Behind the curved front window of a robot vacuum cleaner, three circuit boards with infrared sensors need one support that also keeps stray light apart. Radii are from the robot's axis, angles from its nose, heights from the floor. Chassis posts for 2.9 mm screws end at 40 mm height, at radius 131.7 mm, ±19° and ±55°. The boards, 1.6 mm thick, lie with their undersides at 46.3 mm: one from radius 119.5 to 138 mm within ±15°, two from 126.5 to 138 mm between 18° and 78° each side. Their 2.2 mm screws sit at radius 125.8 mm, ±11°, and 131.7 mm, ±28.5° and ±67.5°. Thirteen emitter-detector pairs, 8.5 mm apart, stand at 0, ±11, ±22, ±35, ±48, ±61 and ±74°. Two dock receivers sit 13 mm off the middle line. Each board has 2.2 mm slots in its outer edge, at every pair and 8.2 mm off the middle line; they reach in to about radius 131.5 mm. The window begins at radius 139 mm. Yearly need: 100,000.

An emitter 8.5 mm from its detector would blind it directly, so the support has to be a light baffle too. I make both in one moulding of black ABS, whose pigment must absorb infrared too.

It is a shallow curved tray, 1.8 mm thick in its floor, widened at the nose for the deeper front board. The boards lie on its 1.6 mm rim. The rim stands 4.5 mm above the floor, so the heads of the four chassis screws, about 2.4 mm high, stay clear under the boards. Six bosses take the boards' own screws.

Fifteen fins rise from the floor through the boards' slots: 5.5 mm above the board at each pair, 11 mm beside the receivers. They are 1.6 mm thick at the root and taper for release, which leaves about 0.35 mm on each side in the slots. They end at radius 138.1 mm, about 1 mm short of the window. Everything draws straight up, so the mould needs no slides.

The model, in build123d:

```python
"""Sensor carrier. A tray on whose rim the boards lie; its nose points along +x."""

import math
from build123d import *

DRAFT = 1
RIB_DRAFT = 0.6  # ribs, posts and free walls
THIN = 1.8  # walls of small mouldings
RIB = 1.6
CLEAR_D = 3.3
SMALL_BOSS_D = 5
SMALL_PILOT_D = 1.75
BOARD_T = 1.6
CARRIER_R, CARRIER_Z, CARRIER_END = (127, 138.5), 40, 78
CARRIER_POSTS, CARRIER_POST_R, CARRIER_RIM = (-55, -19, 19, 55), 131.7, 4.5  # degrees from the nose
FRONT_R, FRONT_END, FRONT_EYES, FRONT_SCREWS = (119.5, 138), 15, (-11, 0, 11), [(123.5, -24), (123.5, 24)]  # the front board: radii, degrees to each side, and its infrared pairs
SIDE_ANGLE = 48
SIDE_EYES = 5
SIDE_PITCH = 13
RECEIVER_FIN_Y = 8.2
FIN_R = 132.4
FIN_T = 1.4
FIN_H = (5.5, 11)
SENSOR_Z = CARRIER_Z + THIN + CARRIER_RIM


def polar(r, degrees, about=(0, 0)):
    return about[0] + r * math.cos(math.radians(degrees)), about[1] + r * math.sin(math.radians(degrees))


def row(count, pitch):
    return [(k - (count - 1) / 2) * pitch for k in range(count)]


def drafted(sketch, z0, z1, draft=DRAFT):
    """The sketch extruded from z0 to z1, up or down, narrowing by the draft."""
    with BuildPart() as solid:
        extrude(sketch, abs(z1 - z0), dir=(0, 0, 1), taper=draft)
        if z1 < z0:
            mirror(about=Plane.XY, mode=Mode.REPLACE)
    return Pos(0, 0, z0) * solid.part


def rib(xs, ys, z0, z1, draft=RIB_DRAFT):
    """A drafted block, with the sizes xs and ys at z0; one number is a half width."""
    (x0, x1), (y0, y1) = (v if isinstance(v, tuple) else (-v, v) for v in (xs, ys))
    with BuildSketch() as plan:
        with Locations(((x0 + x1) / 2, (y0 + y1) / 2)):
            Rectangle(abs(x1 - x0), abs(y1 - y0))
    return drafted(plan.sketch, z0, z1, draft)


def profile(points, plane):
    """A closed sketch through points; three numbers in a row are an arc to that point, with its radius."""
    with BuildSketch(plane) as section:
        with BuildLine():
            for a, b in zip(points, points[1:] + points[:1]):
                if len(b) == 3:
                    RadiusArc(a[:2], b[:2], b[2])
                else:
                    Line(a[:2], b)
        make_face()
    return section.sketch


def turned(points):
    """A profile of (radius, z), revolved about z."""
    with BuildPart() as solid:
        revolve(profile(points, Plane.XZ), Axis.Z)
    return solid.part


def post(d, z0, z1, draft=RIB_DRAFT):
    """A round boss or core pin, d across at z0."""
    return turned([(0, z0), (d / 2, z0), (d / 2 - abs(z1 - z0) * math.tan(math.radians(draft)), z1), (0, z1)])


def rod(d, z0, z1):
    return post(d, z0, z1, 0)


def seat(d, z0, z1, lead=0.3, draft=0):
    """A bore for a pin or bush, with a lead-in at its mouth z0."""
    return turned([(0, z0), (d / 2 + lead, z0), (d / 2, z0 + math.copysign(lead, z1 - z0)), (d / 2 - abs(z1 - z0) * math.tan(math.radians(draft)), z1), (0, z1)])


def pilot(d, z0, z1):
    """The cored hole for a thread-forming screw."""
    return seat(d, z0, z1, draft=RIB_DRAFT)


def sector(radii, degrees):
    """A piece of a ring, so many degrees to each side of +x, with round corners."""
    inner, outer = radii
    with BuildSketch() as plan:
        add(profile([(*polar(inner, -degrees), inner), polar(outer, -degrees), (*polar(outer, degrees), -outer), polar(inner, degrees)], Plane.XY))
        fillet(plan.vertices(), 1)
    return plan.sketch


SIDE_EYE_ANGLES = row(SIDE_EYES, SIDE_PITCH)
SIDE_SCREWS = [polar(CARRIER_POST_R, way * 1.5 * SIDE_PITCH) for way in (-1, 1)]


def fins(eyes, receivers=False):
    """Place and height of a sensor board's light baffles: one in each infrared pair, and one beside each receiver."""
    return [(Rot(0, 0, a), FIN_H[0]) for a in eyes] + [(Pos(0, way * RECEIVER_FIN_Y), FIN_H[1]) for way in (-1, 1) if receivers]


def sensor_stations():
    """Angle, baffles and screws of each board behind the window."""
    return [(0, fins(FRONT_EYES, True), FRONT_SCREWS), *[(side * SIDE_ANGLE, fins(SIDE_EYE_ANGLES), SIDE_SCREWS) for side in (1, -1)]]


def carrier_plans(inset):
    """The tray's arc, and its wider part under the front board."""
    inner, outer = CARRIER_R
    return [sector((inner + inset, outer - inset), CARRIER_END - inset / 2), sector((FRONT_R[0] + inset, inner + 4), FRONT_END - inset / 2)]


floor = CARRIER_Z + THIN
with BuildPart() as carrier:
    add([drafted(plan, CARRIER_Z, SENSOR_Z) for plan in carrier_plans(0)])
    add([drafted(plan, SENSOR_Z, floor) for plan in carrier_plans(RIB)], mode=Mode.SUBTRACT)
    for angle, baffles, screws in sensor_stations():
        with Locations(Rot(0, 0, angle)):
            add([place * rib((FIN_R, CARRIER_R[1] - 0.4), FIN_T / 2 + 0.1, floor - 1, SENSOR_Z + BOARD_T + high) for place, high in baffles])
            with Locations(*screws):
                add(post(SMALL_BOSS_D, floor - 1, SENSOR_Z))
                add(pilot(SMALL_PILOT_D, SENSOR_Z, CARRIER_Z), mode=Mode.SUBTRACT)
    with Locations(*[polar(CARRIER_POST_R, a) for a in CARRIER_POSTS]):
        add(rod(CLEAR_D, CARRIER_Z, floor), mode=Mode.SUBTRACT)

result = carrier.part
```
